When the breaker's truck is racked, two rails slide 200 mm through it and keep it square to its latched beam. Each rail already passes a slot in the tray's front wall. This part is the second support, 66 mm behind the beam's face.

Measure sideways from the truck's centre line and up from the top of the tray's floor. The rail is 3 mm thick, from 35 to 38 mm out, and stands on edge from 7 to 28 mm up. A notch in its upper edge, 8 mm deep and 30 mm long with sloping ends, passes this place shortly before the end of travel. A rib welded to the floor has its outer face at 34 mm. A bracket on the rail comes as close as 4 mm behind that place at the end of travel. Above, there is room up to 40 mm.

It only guides; a screw and nut take the racking force. Some grease, indoor dust. 3,000 a year, two to a truck.

A rail that only needs steering can run in a slot in plain sheet. The post is a flat piece of 3 mm mild steel, laser cut, tumbled so that its edges don't scrape the rail, welded to the tray and zinced with it. Being 3 mm thin, it stays 2.5 mm clear of the bracket that comes up behind it.

The rib already stands beside the rail, so the slot is left open on that side and the post butts against the rib's face. Its C shape holds the rail above, below and on the outside, with 0.2 mm of play at each; the rib closes the fourth side at 1 mm. While the rail's notch passes, only the slot in the front wall holds the rail from above; the post still steers it sideways.

The post is 13 mm wide and 34 mm high. That leaves nearly 9 mm of steel outside the slot, about 6 mm above it and 7 mm below.

The part in build123d (millimetres):

```python
"""Guide post: x counts from the truck's centre line, y from the middle of the sheet, and z from 8 mm below the top of the tray's floor."""

import math
from build123d import *

def about(middle, size):
    return (middle - size / 2, middle + size / 2)


TRUCK_T = 3
TRAY_Z = (5, 48)
TRAY_FLOOR = TRAY_Z[0] + TRUCK_T
GUIDE_X = 35
GUIDE_Z = (15, 36)
TRAY_RIB_X = (31, 31 + TRUCK_T)
SLOT_PLAY = 0.2
TOP = Plane.XY
FRONT = Plane.XZ
ADD = Mode.ADD
CUT = Mode.SUBTRACT


def outline(*corners):
    """A closed sketch of straights; a corner (u, v, radius) is rounded."""
    points = [Vector(*tuple(c)[:2]) for c in corners]
    ends, arcs = [], []
    for k, (c, p) in enumerate(zip(corners, points)):
        radius = (*c, 0)[2]
        back, on = (points[k - 1] - p).normalized(), (points[(k + 1) % len(points)] - p).normalized()
        half = math.radians(back.get_angle(on)) / 2
        ends.append((p + back * (radius / math.tan(half)), p + on * (radius / math.tan(half))))
        if radius:
            arcs.append((ends[-1][0], p + (back + on).normalized() * (radius / math.sin(half) - radius), ends[-1][1]))
    with BuildSketch() as sketch:
        with BuildLine():
            for arc in arcs:
                ThreePointArc(*arc)
            for (_, a), (b, _) in zip(ends, ends[1:] + ends[:1]):
                if (b - a).length > 1e-6:
                    Line(a, b)
        make_face()
    return sketch.sketch


def oblong(u, v, radius=0):
    return outline((u[0], v[0], radius), (u[1], v[0], radius), (u[1], v[1], radius), (u[0], v[1], radius))


def pad(sketch, start, end, plane=TOP, mode=ADD, draft=0):
    """Extrudes a sketch between two values of the coordinate that is square to its plane."""
    way = sum(plane.z_dir)
    extrude(plane.offset(start * way) * sketch, amount=abs(end - start), dir=plane.z_dir * math.copysign(1, way * (end - start)), taper=draft, mode=mode)


def block(x, y, z, mode=ADD):
    with Locations((sum(x) / 2, sum(y) / 2, sum(z) / 2)):
        Box(abs(x[1] - x[0]), abs(y[1] - y[0]), abs(z[1] - z[0]), mode=mode)


def loose(span):
    """The slot in which a bar of this span slides."""
    return (span[0] - SLOT_PLAY, span[1] + SLOT_PLAY)


sheet = about(0, TRUCK_T)
with BuildPart() as post:
    pad(oblong((TRAY_RIB_X[1], GUIDE_X + 12), (TRAY_FLOOR, GUIDE_Z[1] + 6)), *sheet, FRONT)
    block(loose((TRAY_RIB_X[1], GUIDE_X + TRUCK_T)), sheet, loose(GUIDE_Z), CUT)

result = post.part
```
